On one servo of a robot hand, two cords pull a joint both ways. Your part winds the opening cord and can be reset against the rest of the spool to take up slack. Heights are from the servo's case face, on its axis.

- Below: a ring, 15 mm across, whose top lies at 7.8 mm. It has 13 straight-sided recesses, 0.7 mm deep, between radii 4.3 and 6.6 mm. Under it, 14 teeth sit in recesses of the spool's base, so the loosened ring can be turned too.
- Above: an M2 screw on the axis with a 5 mm washer holds everything down. The cover is 15 mm up.
- Cord: 1 mm, leaving at 9.5 mm, knotted on your part. The closing cord winds at 10 mm radius, and the opening one must travel 0.6 as far.

Stall torque is 1.0 N m. Students reset it by hand. Six per hand, 60 a year.

0.6 x 10 mm puts the cord's middle at 6 mm, so the drum has a radius of 5.5 mm. At stall the cord pulls with 1.0 / 0.006 = 167 N.

Thirteen teeth on the underside, 0.6 mm high, engage the ring. Shared evenly at a mean radius of 5.45 mm, the torque puts 14 N on each tooth, about 11 MPa on its flank. The sides are square, so the torque does not push the drum up against its screw. Loosening that screw frees the teeth for resetting. One turn winds 37.7 mm of cord, so one tooth of the drum alone takes up 37.7 / 13 = 2.9 mm. With the ring turned back by one of its 14 teeth, 37.7 / 13 - 37.7 / 14 = 0.21 mm remains, which is the finest step.

The upper flange is 15 mm across, like the ring. The groove's lower flank slopes, so that the drum prints in PETG on its top face, with the teeth upward.

The knot sits in a 2.8 mm well beside the screw hole, open at the top, and the cord reaches it through a 1.4 mm bore. The whole drum ends at 11.5 mm.

The part in CadQuery (millimetres):

```python
"""Tension drum."""

import math
import cadquery as cq

M2_HOLE = 2.4
CAP_D = 15
RADIUS, LEVEL = 5.5, 9.5  # radius and level of the groove
SPOOL_LIP = 1.2  # height of a groove's inner flange
TEETH, TOOTH, TOOTH_H, TOOTH_PLAY = 13, (4.4, 6.5), 0.6, 0.1  # count under the drum, radii, height
RING_TOP, DRUM_TOP, DRUM_WELL = 7.8, 11.5, (3.2, 2.8)  # place and diameter of the well for the drum's knot
WELL_ANGLE = 135
TENDON = 1
KNOT_HOLE = 1.4
FLANK = 0.75


def polar(radius, angle):
    return radius * math.cos(math.radians(angle)), radius * math.sin(math.radians(angle))


# A drum with one groove, whose inner flank slopes so that it prints on its outer face
lip, floor, flange = RADIUS + SPOOL_LIP, LEVEL + 0.5 - TENDON, CAP_D / 2
drum = (
    cq.Workplane("XZ")
    .polyline([
        (0, RING_TOP),
        (lip, RING_TOP),
        (lip, floor - FLANK * SPOOL_LIP),
        (RADIUS, floor),
        (RADIUS, LEVEL + 0.5),
        (flange, LEVEL + 0.9),
        (flange, DRUM_TOP),
        (0, DRUM_TOP),
    ])
    .close()
    .revolve(360, (0, 0), (0, 1))
)

# The tendon ends in a knot in a well, behind a bore of its own
x, y = polar(DRUM_WELL[0], WELL_ANGLE)
way = cq.Plane(origin=(x, y, LEVEL), xDir=(0, 0, 1), normal=(*polar(1, WELL_ANGLE + 90), 0))
drum = drum.cut(cq.Workplane(way).circle(KNOT_HOLE / 2).extrude(flange, both=True))
drum = drum.cut(
    cq.Workplane("XY", origin=(x, y, LEVEL - 1)).circle(DRUM_WELL[1] / 2).extrude(DRUM_TOP - LEVEL + 1)
)

# A crown of square-sided teeth that hangs from the drum
inner, outer = (r * math.tan(math.pi / 2 / TEETH) - TOOTH_PLAY / 2 for r in TOOTH)
tooth = (
    cq.Workplane("XY", origin=(0, 0, RING_TOP))
    .polyline([(TOOTH[0], inner), (TOOTH[0], -inner), (TOOTH[1], -outer), (TOOTH[1], outer)])
    .close()
    .extrude(-TOOTH_H)
)
for i in range(TEETH):
    drum = drum.union(tooth.rotate((0, 0, 0), (0, 0, 1), i * 360 / TEETH))

result = drum.cut(cq.Workplane("XY").circle(M2_HOLE / 2).extrude(DRUM_TOP))
```
